Where the lifter's ram leaves the body, something has to steady it and keep plasma dust outside. The ram is hard-anodised aluminium, 24.97 mm over its coat, and slides 100 mm at up to 40 mm/s without lubrication. Ball bushings further up carry the overhang, so this part must not fight them.

It sits in the 8 mm end plate, in a 29 mm bore with a recess on the inner face, 33 mm across and 1.5 mm deep. Both plate faces should end up flush, because the slide may stall against the inner one. During assembly the ram enters from the inside. 1,000 a year.

Running dry on an anodised ram calls for a low-friction plastic that machines cleanly. I use acetal, turned from rod with bore and seat in one chucking so that they run true.

The outside is 29.09 mm, a press fit in the 29 mm bore, with a 0.5 mm lead-in. A 32 mm flange, 1.5 mm thick, sits in the recess and keeps the slide from driving the bush out. The length of 8 mm makes both ends flush.

I bore it to 25.2 mm. Pressing in closes the bore by roughly the interference, which leaves the ram about 0.15 mm of play: enough not to bind against the ball bushings, yet close enough to act as a third guide.

The bore has a 0.5 mm lead-in on the inside for the ram. Its outer edge stays sharp and scrapes off spatter and coarse dust. Alone it would let fine plasma dust in: the play leaves a gap of about 0.07 mm all round the ram, and most of that dust is finer. So a wiper that touches the ram lies behind the edge: a strip of soft wool felt, 3 mm wide and 1.5 mm thick, in a groove of the bore. A felt ring on the plate's outer face would stand proud of it.

The groove is 27.4 mm across and 3 mm wide, and starts 2 mm in from the outer edge. Pressing in closes it to about 27.31 mm, which leaves (27.31 - 24.97) / 2 = 1.17 mm for the felt. That nips the strip by 0.33 mm, so it still touches all round when the ram lies to one side. The strip is cut 83 mm long, against 82.1 mm round the middle of its space, so that its ends press together, and is laid in dry before the ram, whose chamfered end spreads it.

The part in build123d (millimetres):

```python
"""Ram bush. The outer edge of its bore is left sharp, and scrapes coarse dust off the ram. A felt strip in the groove behind it wipes off the fine."""

from build123d import *

LEAD_IN = 0.5
PLATE = 8
BUSH_D = 29
BUSH_FLANGE_D = 32
BUSH_FLANGE_T = 1.5
BUSH_PRESS = 0.09
BUSH_BORE = 25.2  # pressed in, it leaves the coated ram 0.15 of play, and runs dry as a third guide
FELT_GROOVE_D, FELT_GROOVE_W, FELT_GROOVE_AT = 27.4, 3, 3  # for a strip of soft wool felt, 3 x 1.5 and 83 long
ON_FLOOR = (Align.CENTER, Align.CENTER, Align.MIN)


def section(points):
    """Half section of a round piece, from (radius, z) corners."""
    with BuildSketch(Plane.XZ) as half:
        with BuildLine():
            Polyline(*points, close=True)
        make_face()
    return half.sketch


def ring_section(bore, outside, start, end, inner=0.0, outer=0.0):
    """Half section of a ring, with chamfers inside and outside."""
    r, big = bore / 2, outside / 2
    corners = [(r, start + inner), (r + inner, start), (big - outer, start), (big, start + outer), (big, end - outer), (big - outer, end), (r + inner, end), (r, end - inner)]
    return section(list(dict.fromkeys(corners)))


def hole_form(points):
    with BuildPart() as form:
        revolve(section(points), Axis.Z)
    return form.part


def seat(d, depth, lead=LEAD_IN):
    """A flat-bottomed bore with a lead-in, down from z = 0."""
    return hole_form([(0, 0), (d / 2 + lead, 0), (d / 2, -lead), (d / 2, -depth), (0, -depth)])


def facing(origin, normal):
    return Plane(origin=origin, z_dir=normal).location


with BuildPart() as bush:
    revolve(ring_section(0, BUSH_D + BUSH_PRESS, 0, PLATE, outer=LEAD_IN), Axis.Z)
    Cylinder(BUSH_FLANGE_D / 2, BUSH_FLANGE_T, align=ON_FLOOR)
    with Locations(facing((0, 0, 0), (0, 0, -1))):
        add(seat(BUSH_BORE, PLATE), mode=Mode.SUBTRACT)
    with Locations((0, 0, FELT_GROOVE_AT)):
        Cylinder(FELT_GROOVE_D / 2, FELT_GROOVE_W, align=ON_FLOOR, mode=Mode.SUBTRACT)

result = bush.part
```
